The stem of an air-operated vacuum valve needs a plain bearing where it passes through the aluminium bonnet. The bearing works on the air side of the bellows.

- **Stem:** 17-4PH stainless steel, ground to 9.92 mm. It slides 10 mm each way for 400,000 cycles, with PFPE grease. Side load is small; the moving parts weigh under 0.2 kg.
- **Bonnet:** a 12 mm seat, 10.5 mm deep, open at the bottom. It ends at a shoulder with a 10.2 mm hole. The shoulder is the datum.
- **Below the seat:** a fixed plate with a 10.8 mm bore lies 15.5 mm from the shoulder. The space between is 24 mm wide.
- **Breathing:** air from the bellows rises through a slot in that plate, 3 mm wide and reaching 7.5 mm from the axis. The bearing must not cover the slot's ends.
- **Temperature:** up to about 140 °C during bakes.
- **Volume:** 300 a year.

A greased stainless stem running in aluminium would risk galling, so the bonnet gets a phosphor bronze sleeve. Bronze runs well against the harder steel and bears 140 °C.

The sleeve is 12.05 mm outside, a 0.05 mm press fit in the 12 mm seat. At 140 °C the aluminium outgrows the bronze by about 12 × 120 × 5e-6 = 0.007 mm, so the fit stays tight. The bore is 10 mm, which gives 0.08 mm of clearance on the stem. Even if the press fit closed it by the full 0.05 mm, 0.03 mm would remain.

I make it 15 mm long, one and a half stem diameters, to limit tilt. It stands 4.5 mm out of its seat and ends 0.5 mm short of the plate. If it ever crept, the plate's 10.8 mm bore would hold it. The slot reaches about 1.5 mm beyond the sleeve at each end, so the bellows can breathe.

It is turned and reamed in one chucking, which keeps bore and outside concentric. Both outer edges have 0.3 mm chamfers, to start the press fit.

CAD program (CadQuery, mm):

```python
"""Guide bush."""

import cadquery as cq

EDGE = 0.3  # broken edges
STEM_D = 10
BUSH_D = 12
BUSH_L = 15
BUSH_TIGHT = 0.05

outer = BUSH_D + BUSH_TIGHT
bush = (
    cq.Workplane("XY")
    .circle(outer / 2)
    .extrude(BUSH_L)
    .faces("<Z or >Z")
    .edges()
    .chamfer(EDGE)
    .cut(cq.Workplane("XY").circle(STEM_D / 2).extrude(BUSH_L))
)

result = bush
```
